- Job: close the top of a folding camera quadcopter and hold the upper ends of its front arm hinges.
- Datum: ground under the rotors' middle; z up, nose toward −y; mm.
- Frame rim: z 39.8 through (±16.2, −66), (±25.5, −55.3), (±26.8, −41.3); then arms swing below z 39.6; behind y −12, z 31 through (±19, 10), (±17.2, 29), (±14, 39).
- Hinge trunnions: 6 across, z 39.6 to 41.3, at (±21.4, −29.2). Each pushes up with 96 N at worst. Motor leads leave their tops inward.
- Six 1.7 mm screws from below; joint faces at (±21, −48, 36.3), (±15.6, −15.1, 32.4), (±15.6, 13.4, 31).
- Switch, pressed from outside: top at (0, −12.5, 37.5), 1.6 N, travel 0.2.
- Lamp window: 4.2 x 20.4 at (0, 9.3).
- Nose grille: takes the frame rim's place between x ±24; top edge z 43.9 in the middle, falling to 42.2 at x ±23.6.
- Battery leaves the tail within x ±12.3, below z 32.7.
- Leaf springs 5.4 inboard of the trunnions, tops z 39.6, mustn't rise.
- 200,000 a year.

The shell has to cover the body and also hold two hinges down against 96 N each. Moulded ABS does both in one piece: a 1 mm skin that opens downward, with posts and ribs hanging from its roof.

Each trunnion turns in a 6.2 mm socket with a wall of about 1.1 mm. Ribs run from it outward, rearward and forward to the nose screw's post, so the hinge load reaches the side wall and a screw. A slit on the inner side lets the motor leads out.

The switch needs no loose button. A 0.8 mm slit frees a 7.5 mm disc on a neck 3.4 mm wide, and a plunger under the disc stops 0.15 mm above the switch. Pressing it bends the neck by 0.35 mm: that gap plus the switch's travel.

The nose and tail are cut out for grille and battery. Small lugs reach past the front seam, inside the frame's flanks, to locate the shell.

The model, in build123d:

```python
"""Upper shell."""

import math
from collections import namedtuple
from functools import cache
from build123d import *

WALL = 1.0
PLATE = 1.1
RIB = 0.9
DRAFT = 0.7
PLAY = 0.2
SLOPE = math.tan(math.radians(DRAFT))
SHUT_OFF, COVE, RIB_COVE = 3.5, 0.5, 0.3  # lean of the edges where a mould shuts on itself; radii of inside corners between walls, and at the roots of ribs
SHUT_SLOPE = math.tan(math.radians(SHUT_OFF))
Screw = namedtuple("Screw", "d pilot clear head boss")
LARGE = Screw(1.7, 1.35, 1.9, 3.5, 3.6)
Arm = namedtuple("Arm", "hub z angle length fold tongue crest top_step low_step low_run")
FRONT = Arm((81, -65), 29.5, -28.5, 69.5, 114, 3.1, 14.6, (-53.6, -58.5), (-42, -48), 2.5)
TONGUE_H = 7
CRANK = 3
TRUNNION_D = 6
FACE_PLAY = 0.12
LEAF_T = 1.2
LEAF_X = -5.4
LOW_SEAM = 19.5
DECK_Z = 31
SHELF_Z = FRONT.z + FRONT.tongue - PLAY
HIGH_SEAM = SHELF_Z + TONGUE_H + 2 * PLAY
WAIST = 19
BODY_Y = -43.2
SHOULDER_Y = -12.2
BODY_PLAN, TAIL_BOW = [(WAIST, BODY_Y), (WAIST, 10, 0.25), (17.2, 29), (14, 39)], 0.7
HEAD_PLAN = [(16.2, -66), (25.5, -55.3, 0.6), (27.3, -19.6), (17, -10.4)]
NOSE_BOW = 2
BROW_R = 1.1
ROOF, CROWN = [(42, 41.1, 11.1, 0.4), (19, 44.5, 13.1, 0.38), (-10, 46.5, 14.8, 0.33), (-40, 47.1, 15.5, 0.27), (-70, 45.3, 15.2, 0.2)], 0.7
TAIL_R = 1
BUTTON_Y, BUTTON_D, BUTTON_SLIT, NECK_W, NECK_Y, PLUNGER_D = -10.2, 7.5, 0.8, 3.4, -4.2, 2
WINDOW_Y = 9.3
WINDOW_L = 20.4
WINDOW_W = 4.2
WINDOW_R = 1.4
GRILLE = [(0, 39.3), (8, 38.7), (15.6, 36.6), (18.3, 34.7), (23.3, 35), (24, HIGH_SEAM), (23.6, 42.2), (15.8, 43.4), (0, 43.9)]
GRILLE_GAP = 0.08
GRILLE_Y = -53.5
EAR_Z = 35.1
EAR_T = 1.2
TUNNEL_X, FLOOR_Z = 12.3, LOW_SEAM + WALL
PACK_H = 12
BRIDGE_Z = FLOOR_Z + PACK_H + PLAY
BOARD_Z = 34.2
BOARD_T = 0.8
BOARD_TOP = BOARD_Z + BOARD_T
SWITCH_Y = -12.5
SWITCH = (4.2, 3.2, 1.8)
STEM_H = 0.7
PLUNGER_GAP = 0.15
NOSE_SCREW, SHOULDER_SCREW, TAIL_SCREW = (21, -48), (15.6, -15.1), (15.6, 13.4)
SHELL_LUG = (25.25, -44.5)
SIDES = (1, -1)


def pairs(*points):
    """Each (x, y) on both sides."""
    return [(side * x, y) for x, y in points for side in SIDES]


def whole(half, front_bow=0, back_bow=0):
    """The full plan from its left half."""
    bows = [p[2] if len(p) > 2 else 0 for p in half[:-1]]
    left = [(p[0], p[1], b) for p, b in zip(half, [*bows, back_bow])]
    return left + [(-p[0], p[1], b) for p, b in zip(half[::-1], [*bows[::-1], front_bow])]


def outline(corners, z=0, inset=0):
    """A closed wire through anticlockwise corners (x, y, bow), drawn inset inside them."""
    points = [Vector(c[0], c[1], z) for c in corners]
    bows = [c[2] if len(c) > 2 else 0 for c in corners]
    chords = [b - a for a, b in zip(points, points[1:] + points[:1])]
    normals = [Vector(c.Y, -c.X).normalized() for c in chords]
    turns = [math.degrees(2 * math.atan(2 * b / c.length)) for b, c in zip(bows, chords)]
    moved = []
    for k, p in enumerate(points):
        before, after = normals[k - 1].rotate(Axis.Z, turns[k - 1]), normals[k].rotate(Axis.Z, -turns[k])
        moved.append(p - (before + after) * (inset / (1 + before.dot(after))))
    ends = zip(moved, moved[1:] + moved[:1], points, chords, normals, bows)
    return Wire([Edge.make_three_point_arc(a, p + c / 2 + n * (bow - inset), b) if bow else Edge.make_line(a, b) for a, b, p, c, n, bow in ends])


def ruled(*sections):
    """A solid with straight sides through the sections; flat sides stay planes."""
    faces = [Face(sections[0]), Face(sections[-1])]
    for lower, upper in zip(sections, sections[1:]):
        for a, b in zip(lower.edges(), upper.edges()):
            flat = a.geom_type == GeomType.LINE and abs((a % 0).cross(b @ 0 - a @ 0).dot(b % 0)) < 1e-9
            faces.append(Face(Wire.make_polygon([a @ 0, a @ 1, b @ 1, b @ 0])) if flat else Face.make_surface_from_curves(a, b))
    return Solid(Shell(faces))


def prism(corners, wide_z, narrow_z, inset=0, slope=SLOPE):
    """A plan carried from wide_z to narrow_z, with draft."""
    return ruled(outline(corners, wide_z, inset), outline(corners, narrow_z, inset + slope * abs(narrow_z - wide_z)))


def oblong(x0, x1, y0, y1):
    (x0, x1), (y0, y1) = sorted((x0, x1)), sorted((y0, y1))
    return [(x0, y0), (x1, y0), (x1, y1), (x0, y1)]


def rounded(width, length, r):
    x, y, bow = width / 2, length / 2, r * (1 - math.sqrt(0.5))
    return [(x - r, -y, bow), (x, r - y), (x, y - r, bow), (x - r, y), (r - x, y, bow), (-x, y - r), (-x, r - y, bow), (r - x, -y)]


def block(x0, x1, y0, y1, z0, z1):
    return prism(oblong(x0, x1, y0, y1), z0, z1, slope=0)


def rib(x0, x1, y0, y1, root_z, free_z):
    """A rib of these sizes at its free edge, thicker at its root."""
    return prism(oblong(x0, x1, y0, y1), root_z, free_z, -SLOPE * abs(free_z - root_z))


def post(at, d, root_z, free_z):
    """A round boss or core pin, d across at its free end."""
    high = abs(free_z - root_z)
    return Solid.make_cone(d / 2 + SLOPE * high, d / 2, high, Plane((*at, root_z), z_dir=(0, 0, free_z - root_z)))


def bore(at, d, z0, z1):
    return Solid.make_cylinder(d / 2, abs(z1 - z0), Plane((*at, min(z0, z1))))


def behind(shape, point, normal, inset=0):
    """What lies behind a plane, by inset or more."""
    normal = Vector(normal).normalized()
    return shape - Plane(Vector(point) - normal * inset, z_dir=normal) * block(-200, 200, -200, 200, 0, 200)


def creases(shape, inside=False):
    """The outside or the inside edges at which the faces turn by 30 degrees or more."""
    normals, found = {}, ShapeList()
    for face in shape.faces():
        for edge in face.edges():
            normal = face.normal_at(edge @ 0.5)
            if edge in normals and normal.get_angle(normals[edge]) > 30 and (normal.cross(normals[edge]).dot(edge % 0.5) < 0) == inside:
                found.append(edge)
            normals[edge] = normal
    return found


def twins(shape):
    return [shape, shape.mirror(Plane.YZ)]


def way(arm):
    """1 for the front arms, which fold rearward; -1 for the rear arms."""
    return -1 if arm.angle > 0 else 1


def arm_place(arm, side):
    return Location((side * arm.hub[0], arm.hub[1], arm.z), (0, 0, arm.angle if side > 0 else 180 - arm.angle))


def pivot(arm, side=1):
    """The folding axis, at the floor that the knuckle stands on."""
    return (arm_place(arm, side) * Pos(-arm.length, CRANK * side * way(arm), arm.tongue - PLAY)).position


BODY = whole(BODY_PLAN, 0, TAIL_BOW)
HEAD = whole(HEAD_PLAN, NOSE_BOW)
SKY = 50


@cache
def under_roof(inset=0):
    """All beneath the arched spine and the facets beside it."""
    sections = []
    for y, z, crease, fall in ROOF:
        z -= inset * 1.04
        rim = z - CROWN - fall * (30 - crease)
        sections.append(Wire([Edge.make_three_point_arc((-crease, y, z - CROWN), (0, y, z), (crease, y, z - CROWN)),
                              *Wire.make_polygon([(crease, y, z - CROWN), (30, y, rim), (30, y, 20), (-30, y, 20), (-30, y, rim), (-crease, y, z - CROWN)], close=False).edges()]))
    return Solid.make_loft(sections)


@cache
def upper_form(inset=0):
    """The outside of the upper shell, or the room that lies inset inside it."""
    drop = 1 if inset else 0
    head = prism(HEAD, HIGH_SEAM - drop, SKY, inset - drop * 0.03, 0.03) & under_roof(inset)
    if not inset:
        brow = [e for e in head.edges() if min(v.Z for v in e.vertices()) > HIGH_SEAM + 1 and e.center().Y < -25 and (abs(e.center().X) > 17 or e.center().Y < -60)]
        head = head.solid().fillet(BROW_R, brow)
    back = prism(BODY, DECK_Z - drop, SKY, inset - drop * 0.03, 0.03) & under_roof(inset)
    if not inset:
        back = back.solid().fillet(TAIL_R, [e for e in back.edges() if e.center().Y > BODY_PLAN[-1][1] - 1 and min(v.Z for v in e.vertices()) > DECK_Z + 1])
    return head + behind(back, (0, SHOULDER_Y - 2 * drop, SHELF_Z), (0, -1, -SHUT_SLOPE))


def grille_outline(grow=0):
    """The opening that the grille fills, carried along y."""
    corners = [*GRILLE[:-1], GRILLE[-1], *[(-x, z) for x, z in GRILLE[-2:0:-1]]]
    return Rot(90, 0, 0) * prism(corners, -GRILLE_Y, 80, -grow, SLOPE)


def at_hinge(shapes, arm):
    """Shapes drawn about the front left pivot, at both pivots of a pair of arms."""
    return [twin for s in shapes for twin in twins(Pos(pivot(arm)) * (s if arm is FRONT else s.mirror(Plane.XZ)))]


def hinge_socket(reach):
    """The seat of a trunnion, slit for the leads, with two ribs that keep the detent leaf down."""
    z, top = TONGUE_H + PLAY + FACE_PLAY, 22
    ring = post((0, 0), TRUNNION_D + PLAY + 2 * PLATE, top, z) + [rib(reach, -2, y - RIB / 2, y + RIB / 2, top, TONGUE_H + 2 * PLAY) for y in (-2.9, 2.9)]
    mouth = Solid.make_cone((TRUNNION_D + PLAY) / 2 + 0.3, (TRUNNION_D + PLAY) / 2 - 0.1, 0.4, Plane((0, 0, z)))
    return ring - [post((0, 0), TRUNNION_D + PLAY - 2 * SLOPE * (top - z - 1), z - 1, top + 1), prism(oblong(-5, 0, -1.2, 1.2), z - 1, top + 1), mouth]


def button_slit():
    r, half = BUTTON_D / 2, NECK_W / 2
    outer = bore((0, BUTTON_Y), 2 * (r + BUTTON_SLIT), 44, SKY) + block(-half - BUTTON_SLIT, half + BUTTON_SLIT, BUTTON_Y, NECK_Y, 44, SKY)
    return outer - [bore((0, BUTTON_Y), 2 * r, 40, SKY), block(-half, half, BUTTON_Y, 0, 40, SKY)]


def window_plan(grow, z0=38, z1=SKY):
    return Pos(0, WINDOW_Y) * prism(rounded(WINDOW_W, WINDOW_L, WINDOW_R), z0, z1, -grow, 0)


SHELL_SCREWS = [(NOSE_SCREW, EAR_Z + EAR_T), (SHOULDER_SCREW, SHELF_Z), (TAIL_SCREW, DECK_Z)]  # place, foot of the post
PLUNGER_Z = BOARD_TOP + SWITCH[2] + STEM_H + PLUNGER_GAP


def tail_notch():
    return prism(oblong(-TUNNEL_X - 0.1, TUNNEL_X + 0.1, 30, 50), DECK_Z - 1, BRIDGE_Z)


inside = upper_form(WALL / 2)
below = inside + block(-30, 30, -70, 38, 20, DECK_Z) + block(-30, 30, -70, SHOULDER_Y - 1, 20, HIGH_SEAM)
with BuildPart() as part:
    add(upper_form())
    room = upper_form(WALL).solid()
    add(room.fillet(COVE, [e for e in creases(room) if e.bounding_box().max.Z > (HIGH_SEAM if e.center().Y < 0 else DECK_Z)]), mode=Mode.SUBTRACT)
    add(grille_outline(GRILLE_GAP), mode=Mode.SUBTRACT)
    add(tail_notch(), mode=Mode.SUBTRACT)
    # screw posts, the button's plunger, and the hinge sockets with their braces
    ring, top, foot = TRUNNION_D / 2 + 0.6, 22, HIGH_SEAM - SHELF_Z
    across, *along = [rib(*plan, top, foot) for plan in ((ring, 8, -0.55, 0.55), (-0.55, 0.55, ring, 10), (-0.55, 0.55, NOSE_SCREW[1] - pivot(FRONT).Y + 1.2, -ring))]
    posts = [post(at, LARGE.boss, SKY, z) & below for place, z in SHELL_SCREWS[:2] for at in pairs(place)]
    add([*posts, post((0, SWITCH_Y), PLUNGER_D, SKY, PLUNGER_Z) & below, *(s & inside for s in at_hinge(along, FRONT))])
    fillet(part.edges(Select.NEW), RIB_COVE)
    add([s & inside for s in at_hinge([hinge_socket(LEAF_X - LEAF_T - 0.4), across], FRONT)])
    x, y = TAIL_SCREW
    add(twins((post(TAIL_SCREW, LARGE.boss, SKY, DECK_Z) & below) + (rib(x, WAIST, y - 1.2, y + 1.2, SKY, DECK_Z) & inside)))
    for place, z in SHELL_SCREWS:
        add([post(at, LARGE.pilot - 0.1, z - 1, z + (6.5 if place is NOSE_SCREW else 9)) for at in pairs(place)], mode=Mode.SUBTRACT)
    x, y = SHELL_LUG  # stands past the seam, inside the frame's flank
    add(twins((rib(x - 1.3, 30, y - 0.6, y + 0.6, SKY, HIGH_SEAM) & inside) + block(x - 1.3, x, y - 0.6, y + 0.6, HIGH_SEAM - 1.2, HIGH_SEAM)))
    add([button_slit(), window_plan(0)], mode=Mode.SUBTRACT)

result = part.part
```
